A servo on a robot arm's shoulder axis moves the elbow through a rod, and this lever joins the two. From that axis the rod's pin, an M3 screw in a ball bearing, must lie 33.03 mm out, equal to the lever at the elbow, so that both turn alike. Measured outward from the upper arm's side plate, the drive axle's flange (22 mm across, round a 7.6 mm body) presents its inner face at 4.7 mm, with four M3 screws on a 14 mm circle that enter from the arm's side and have heads 1.65 mm high; the rod's bearing starts at 5.8 mm, and another bearing's flange stands 0.8 mm out of the side plate. The servo stalls at 1.0 N m, the rod can push or pull with 85 N, and the annual quantity is 2,000.

Space across the axis decides this part. Between the axle's flange and the bearing flange on the arm there are 3.9 mm, and the screw heads need 1.65 of them. A flat lever of 1.9 mm 5052-H32 leaves about 0.35 mm of running clearance, so it is laser-cut and has no raised features.

The pin end has a reamed 4.2 mm hole for a self-clinching standoff 3 mm long. It is flush on the arm's side, reaches the rod's bearing on the other, and is both spacer and nut for the M3 screw.

The hub end is 11.5 mm in radius and covers the whole flange, with a 7.8 mm hole over the axle's body and four 3.4 mm screw holes. The pin end is 6 mm in radius, which leaves 3.9 mm round the standoff. Tangents join the two, so the lever is deepest where the bending is greatest.

The part in CadQuery (millimetres):

```python
"""Crank. The drive axis is x = y = 0; z = 0 is the face toward the arm, 2.8 mm out from its side plate, and z points outward."""

import math
import cadquery as cq

T = 1.9
M3_CLEAR = 3.4
HORN_PCD = 14
SHAFT_BODY_D = 7.6
CLINCH_D = 4.2
LEVER = (33, 1.5)  # the rod's pin from the elbow, along and above the forearm
CRANK_L, CRANK_HUB_R, CRANK_END_R, CRANK_BORE = math.hypot(*LEVER), 11.5, 6, SHAFT_BODY_D + 0.2
HORN_HOLES = [(HORN_PCD / 2 * math.cos(math.radians(a)), HORN_PCD / 2 * math.sin(math.radians(a))) for a in (45, 135, 225, 315)]


def link_outline(length, r0, r1):
    """Two round ends along x, joined by their tangents."""
    sin = (r0 - r1) / length
    cos = math.sqrt(1 - sin * sin)
    return (
        cq.Workplane("XY")
        .moveTo(r0 * sin, r0 * cos)
        .threePointArc((-r0, 0), (r0 * sin, -r0 * cos))
        .lineTo(length + r1 * sin, -r1 * cos)
        .threePointArc((length + r1, 0), (length + r1 * sin, r1 * cos))
        .close()
    )


def horn_pattern(centre_d):
    """Clearance holes for the four screws at the axle's flange, round a centre hole."""
    return (
        cq.Workplane("XY")
        .circle(centre_d / 2)
        .pushPoints(HORN_HOLES)
        .circle(M3_CLEAR / 2)
    )


crank = (
    link_outline(CRANK_L, CRANK_HUB_R, CRANK_END_R)
    .extrude(T)
    .cut(horn_pattern(CRANK_BORE).extrude(T))
    .faces(">Z")
    .workplane(origin=(CRANK_L, 0, 0))
    .hole(CLINCH_D)
)

result = crank
```
